Two pins carry the lamp of a toy searchlight between the arms of its yoke, and the lamp tips on them. Distances run inward from the arm's outer face.
- The arm has a 2.1 mm hole, which runs on through a sleeve on its inner side, up to the lamp. The lamp's curved wall, with a 2.2 hole, has its inner face at 5.4.
- A coil spring, 2.4 inside and 3.6 outside, lies against that face. It must be held at 5.6 long, where it pushes with 17 N. Its rim meets the curve 0.08 early.
- The pin goes in from outside; whatever holds the spring is fitted from inside the lamp, and should be a standard item.
- A bulb begins at 19.2, and a reflector lies 2.8 mm from the pin's axis.
- Each pin carries half of a 236 g wagon when it is lifted by the lamp, and passes 0.1 A.
- 20,000 a year.

A plain headed pin can take both the spring and the lifted wagon, so it is cold-headed from steel wire and nickel-plated to keep the contact clean. The shank is 2 mm and turns freely in both holes. A head 3.6 mm across and 0.5 thick bears on the arm.

The spring is held by a bought 1.5 mm retaining clip, pushed on sideways. Its seat is at 5.4 + 0.08 + 5.6, about 11.1 mm. The groove is 0.5 wide for the 0.4 clip and is turned after heading. It leaves a 1.5 mm core: 17 N over 1.77 mm² is about 10 MPa.

The pin ends 12.8 mm from the head, with a small chamfer to find the holes, and stays well short of the bulb. The clip is 4 mm across, so it also clears the reflector.

The model, in CadQuery:

```python
"""Trunnion. Put in from outside the arm. Inside the lamp a spring behind a clip draws the wall against the arm's sleeve. Its head is up: the underside, on the arm's outer face, is z = 0, and inward is -z."""

import cadquery as cq

TIN = 0.5
YOKE_W = 49.4
DRUM_D = 39.6
TRUNNION_D = 2
TRUNNION_HEAD = (3.6, 0.5)
SPRING_L = 5.6
CLIP_GROOVE = 1.5
CLIP_T = 0.4

CLIP_SEAT = (YOKE_W - DRUM_D) / 2 + TIN + 0.08 + SPRING_L  # the spring's rim meets the curved wall 0.08 early
TRUNNION_GROOVE = (0.1 - CLIP_SEAT, -CLIP_SEAT - CLIP_T)

r, (head_d, head_h), (start, stop) = TRUNNION_D / 2, TRUNNION_HEAD, TRUNNION_GROOVE

result = (
    cq.Workplane("XZ")
    .moveTo(0, head_h)
    .lineTo(head_d / 2 - 0.35, head_h)
    .tangentArcPoint((head_d / 2, head_h - 0.35), relative=False)
    .lineTo(head_d / 2, 0)
    .lineTo(r, 0)
    .lineTo(r, start)
    .lineTo(CLIP_GROOVE / 2, start)
    .lineTo(CLIP_GROOVE / 2, stop)
    .lineTo(r, stop)
    .lineTo(r, stop - 0.9)
    .lineTo(r - 0.3, stop - 1.3)
    .lineTo(0, stop - 1.3)
    .close()
    .revolve(360, (0, 0), (0, 1))
)
```
